Wanted: the middle bone of a robotic ring finger, 18.5 mm from pin to pin, 20 a year. Its lower pin is an M3 screw held in the first link's fork, which has a slot 7.25 mm wide and room for a 6.3 mm radius; there it bends 90 degrees. Its upper pin, M3 x 16 with a 4 mm lock nut, carries the end link's tongue, 6.25 mm wide with a 5.6 mm radius, which bends 70 degrees. Both joints close to the palm side and stop at straight. The flexing line, 0.8 mm thick and loaded with up to 70 N, passes 3.7 mm before the lower pin and 3.5 mm before the upper; the extending line lies 3.2 and 3.0 mm behind them. The neighbours are 13.5 mm wide below and 12.5 above.

The neighbours decide the ends: a tongue below, a fork above. The tongue is 6.75 mm wide. A 2.4 mm groove for the lines leaves a cheek of 2.2 mm on each side, but it stays filled round the hole, so all 6.75 mm bear on the screw. Its hole is drilled to 3.3 mm so that it turns freely, while the fork's holes are 3.1 mm and hold their screw steady.

At stall the flexing line gives 70 N x 3.7 mm = 0.26 N m at the lower pin. Its mouths at both ends are rounded to 3 mm radius, so it leaves on a tangent at any angle. A cam left standing in the groove guides the extending line round the pin as the joint bends.

The upper lock nut sits in a hexagon pocket in a boss, so one screwdriver is enough. The tongue's square back corner stops the lower joint just past straight.

I print it in PLA on its back and drill the pin holes afterwards.

The part in CadQuery (millimetres):

```python
"""Ring second link."""

from math import cos, radians, sin
import cadquery as cq

PLAY = 0.3
FULL = 2.5  # how full the ovals are: 2 is an ellipse
LINE_D = 0.8
RING_LINE_R = (6, 7)  # radii at which extensor and flexor wind on the servo's pulley; "the ring" below is that pulley
PIN_HOLE = 3.3
FORK_HOLE = 3.1
PIN_SEAT_D = 6.2
PIN_NUT_AF, PIN_NUT_T, PIN_END = 5.5, 4, 0.3  # the pin ends PIN_END beyond its lock nut
NUT_BOSS_D, NUT_POCKET = 8.4, 1.8  # each nut has a wall so high all round
LINE_HOLE, LINE_MOUTH, GROOVE_W, GROOVE_ROOM = 1.8, (2.35, 0.8), 2.4, 1.7  # a hole's flared mouth, across and deep; room behind the extensor
LIP_R = 3
LIP_TURN = 50
LIP_DEPTH = LIP_R * sin(radians(LIP_TURN))
LIP_INSET = 0.5  # a flexor's passage lies so much nearer the pin than its arm, which leaves a wall before the rounded mouth
CAM_SHARE = 0.38  # a tongue's cam is so much of its radius long: the extensor then takes what the ring pays out
BAND_W = 1.2
BAND_H = 0.25

length, back, bulge = 18.5, 7, 0.3
w0, w1 = 13.5, 12.5
r0, r1 = 6, 5.6
arm0, arm1 = 3.7, 3.5
pin_length = 16


def block(xs, ys, zs):
    size = [abs(b - a) for a, b in (xs, ys, zs)]
    return cq.Workplane("XY").box(*size).translate((sum(xs) / 2, sum(ys) / 2, sum(zs) / 2))


def rod(start, end, d, end_d=None):
    """A cylinder from start to end, or a cone if end_d is given."""
    start = cq.Vector(start)
    run = cq.Vector(end) - start
    if end_d is None:
        return cq.Workplane(obj=cq.Solid.makeCylinder(d / 2, run.Length, start, run))
    return cq.Workplane(obj=cq.Solid.makeCone(d / 2, end_d / 2, run.Length, start, run))


def mouth_plane(point, heading):
    """At the end of a passage: z out of it, and y toward the back of the hand."""
    return cq.Plane(origin=point, xDir=cq.Vector(0, 1, 0).cross(heading), normal=heading)


def elbow(plane, d):
    """A flexor's mouth at a finger joint, to be cut from a piece: it curves toward the palm side, so that the line leaves it on a tangent at every angle of the joint."""
    axis_y = -(LIP_R + d / 2)
    return cq.Workplane(plane).circle(d / 2).revolve(LIP_TURN + 15, (0, axis_y, 0), (1, axis_y, 0))


def oval_ray(a, b, angle):
    """Where the ray at that angle meets the oval, once the oval is scaled to a circle."""
    c, s = cos(radians(angle)), sin(radians(angle))
    reach = (abs(c) ** FULL + abs(s) ** FULL) ** (-1 / FULL)
    return a * c * reach, b * s * reach


def oval(a, b, z, y=0):
    points = [oval_ray(a, b, 90 + 15 * k) for k in range(24)]
    return cq.Workplane("XY", origin=(0, y, z)).spline(points, periodic=True, makeWire=True)


def line_at(arm, row):
    """The y of the taut flexor (row -1) or extensor (1) at a pin; the two arms are as the ring's two radii."""
    return row * arm * RING_LINE_R[row < 0] / RING_LINE_R[1]


def hole_at(arm, row, d):
    """The y of that line's passage beside the pin; it is d across, and the line lies on its palm side."""
    return line_at(arm, row) + (d - LINE_D) / 2 + LIP_INSET * (row < 0)


def link_section(z, width, front, back):
    return oval(width / 2, (front + back) / 2, z, (back - front) / 2)


top = length + r1
middle = (top - r0) / 2
rows = [(-r0 - 1, w0 - bulge, r0 - 0.2), (middle, (w0 + w1) / 2 + bulge, (r0 + r1 + bulge) / 2 + 0.1), (top + 1, w1 - bulge, r1 - 0.2)]

side = (
    cq.Workplane("YZ")
    .moveTo(0, -r0)
    .lineTo(back, -r0)
    .lineTo(back, top)
    .lineTo(0, top)
    .threePointArc((-r1 * cos(radians(45)), length + r1 * sin(radians(45))), (-r1, length))
    .lineTo(-r1, length - r1)
    .lineTo(-r0 - 3, length / 2)
    .lineTo(-r0, r0)
    .lineTo(-r0, 0)
    .threePointArc((-r0 * cos(radians(45)), -r0 * sin(radians(45))), (0, -r0))
    .close()
    .extrude(w0, both=True)
)

part = cq.Workplane(obj=cq.Solid.makeLoft([link_section(z, width, front, back + 0.4).val() for z, width, front in rows]))
band = link_section(middle, rows[1][1] + 2 * BAND_H, rows[1][2] + BAND_H, back + 0.4 + BAND_H).extrude(BAND_W / 2, both=True)
part = part.union(band).intersect(side)

# The fork
gap, reach = w1 / 4 + 0.25, r1 + PLAY
seat = (pin_length - PIN_NUT_T - PIN_END) / 2
part = part.union(rod((gap - 0.5, 0, length), (seat + NUT_POCKET, 0, length), NUT_BOSS_D + 1, end_d=NUT_BOSS_D))
part = part.cut(block((-gap, gap), (-15, 15), (length - reach, length + reach)))
part = part.cut(rod((-seat, 0, length), (-15, 0, length), PIN_SEAT_D))
pocket = (  # keeps the nut from turning
    cq.Workplane("YZ", origin=(seat, 0, length))
    .polygon(6, (PIN_NUT_AF + 0.1) / cos(radians(30)))
    .extrude(10)
)
part = part.cut(pocket)
for side_x in (-1, 1):
    lead_in = [(gap - 0.1, reach - 1.1), (gap - 0.1, reach), (gap + 0.7, reach)]
    points = [(side_x * u, length + v) for u, v in lead_in]
    part = part.cut(cq.Workplane("XZ").polyline(points).close().extrude(15, both=True))  # leads the tongue in
part = part.cut(rod((-15, 0, length), (15, 0, length), FORK_HOLE))

# The tongue
for side_x in (-1, 1):
    part = part.cut(block((side_x * w0 / 4, side_x * 15), (-15, 15), (-r0 - 1, r0 + PLAY)))

# Its groove leaves a cam for the extensor, which points to the tongue's tip, and whose front holds the flexor at its arm
arm = line_at(arm0, 1)
cam = r0 * CAM_SHARE
cam_d = 2 * arm - LINE_D
groove = (
    cq.Workplane("YZ")
    .center(arm + GROOVE_ROOM - 10, 0)
    .rect(20, 2 * (r0 + PLAY))
    .extrude(GROOVE_W / 2, both=True)
    .cut(cq.Workplane("YZ").center(0, -cam / 2).slot2D(cam + cam_d, cam_d, 90).extrude(GROOVE_W, both=True))
    .cut(cq.Workplane("YZ").center(line_at(arm0, -1) + arm, 0).circle(cam_d / 2).extrude(GROOVE_W, both=True))
)
part = part.cut(groove)
part = part.cut(rod((-w0 / 4, 0, 0), (w0 / 4, 0, 0), PIN_HOLE))

# The extensor's hole is flared at both ends; the line does its bending on the cams
start = cq.Vector(0, hole_at(arm0, 1, LINE_HOLE), r0 + PLAY / 2)
end = cq.Vector(0, hole_at(arm1, 1, LINE_HOLE), length - r1 - PLAY / 2)
part = part.cut(rod(start, end, LINE_HOLE))
for mouth, other in ((start, end), (end, start)):
    part = part.cut(rod(mouth, mouth + (other - mouth).normalized() * LINE_MOUTH[1], LINE_MOUTH[0], LINE_HOLE - 0.1))

# The flexor's hole runs from throat to throat, with a rounded mouth at both
start = cq.Vector(0, hole_at(arm0, -1, LINE_HOLE), r0 + PLAY + LIP_DEPTH)
end = cq.Vector(0, hole_at(arm1, -1, LINE_HOLE), length - r1 - PLAY - LIP_DEPTH)
run = (end - start).normalized()
shift = (run.cross(cq.Vector(1, 0, 0)) - cq.Vector(0, 1, 0)) * (LIP_R + LINE_HOLE / 2)
low, high = start + shift, end + shift
part = part.cut(cq.Workplane(mouth_plane(low, run)).circle(LINE_HOLE / 2).extrude((high - low).Length))
for point, heading in ((low, run * -1), (high, run)):
    part = part.cut(elbow(mouth_plane(point, heading), LINE_HOLE))

result = part
```
